We need a part that holds a 9 kg battery down in a delivery robot; 300 a year. The datum is the middle of the battery's underside, x across, y forward.

The battery is 220 wide (x), 180 long and 150 mm high. Its top has a handle recess, 115 x 90 mm, in the middle. Plugs stand 7 mm out of both sides from y = -53 to -7. Lips on the tray below already stop it sliding fore and aft.

Fix to four M5 threads at x = ±126, y = 18 and 44; the seat there is level with the battery's underside. Foam pads 4 mm thick go between your part and the battery's top, and should be squeezed to 3 mm. Other equipment starts 8 mm above the battery.

Over sills, allow 180 N upward. It is dry indoors. Technicians take it off to change the battery.

The part has to bridge the battery, miss the plugs and stay under 8 mm. A hat-shaped strap does this in one piece: laser-cut from 2 mm aluminium 5052 and folded four times, with no tooling.

It is 50 mm wide and centred at y = 31, so its rear edge at y = 6 clears the plugs by 13 mm. Inside it is 222 mm wide, 1 mm clear on each side, and 153 mm high, which squeezes the pads by a quarter. Its top is 5 mm above the battery.

The pads go near the corners, outside the recess, about 25 mm from the legs. Half the load there bends the top with 90 x 25 = 2,250 N mm. A section of 50 x 2 mm sees 68 MPa, below the alloy's yield.

Spring, not strength, sets the thickness. A 1.5 mm top on free ends would rise 14 mm in the middle at 180 N; the legs, held at their feet, would bring that down to about 4.5 mm, but only 3.5 mm would be free above it, so it would pass the 8 mm limit by about 1 mm. The 2 mm top starts 5 mm above the battery and rises 2 mm, to 7 mm.

The feet reach 25 mm out. Their holes are 6.6 mm for M5 screws, which takes up the scatter of four bends.

CAD program (CadQuery, mm):

```python
"""Battery strap. The origin is midway between the feet, on their underside: x = 0, y = 31, z = 0 from the brief's datum."""

import cadquery as cq

BATTERY_W = 220
BATTERY_H = 150
STRAP_T = 2  # at 1.5 the top would spring up past the 8 mm limit
STRAP_W = 50
STRAP_GAP = 3
STRAP_SCREWS = [(x, y) for x in (-126, 126) for y in (-13, 13)]
CLEAR = {3: 3.4, 4: 4.5, 5: 5.5, 6: 6.6, 8: 9}


def half_hat(inner, rise, foot, t):
    """The right half of a hat section that stands on its feet on the x axis, inner wide and rise high inside, bent to inside radius t."""
    x, r = inner / 2, t
    return (
        cq.Workplane("XZ")
        .moveTo(0, rise)
        .lineTo(x - r, rise)
        .tangentArcPoint((x, rise - r), relative=False)
        .lineTo(x, t + r)
        .tangentArcPoint((x + t + r, 0), relative=False)
        .lineTo(x + foot, 0)
        .lineTo(x + foot, t)
        .lineTo(x + t + r, t)
        .tangentArcPoint((x + t, t + r), relative=False)
        .lineTo(x + t, rise - r)
        .tangentArcPoint((x - r, rise + t), relative=False)
        .lineTo(0, rise + t)
        .close()
    )


strap = (
    half_hat(BATTERY_W + 2, BATTERY_H + STRAP_GAP, 25, STRAP_T)
    .extrude(STRAP_W / 2, both=True)
    .mirror("YZ", union=True)
)
screw_holes = (
    cq.Workplane("XY")
    .pushPoints(STRAP_SCREWS)
    .circle(CLEAR[6] / 2)
    .extrude(8, both=True)
)

result = strap.cut(screw_holes)
```
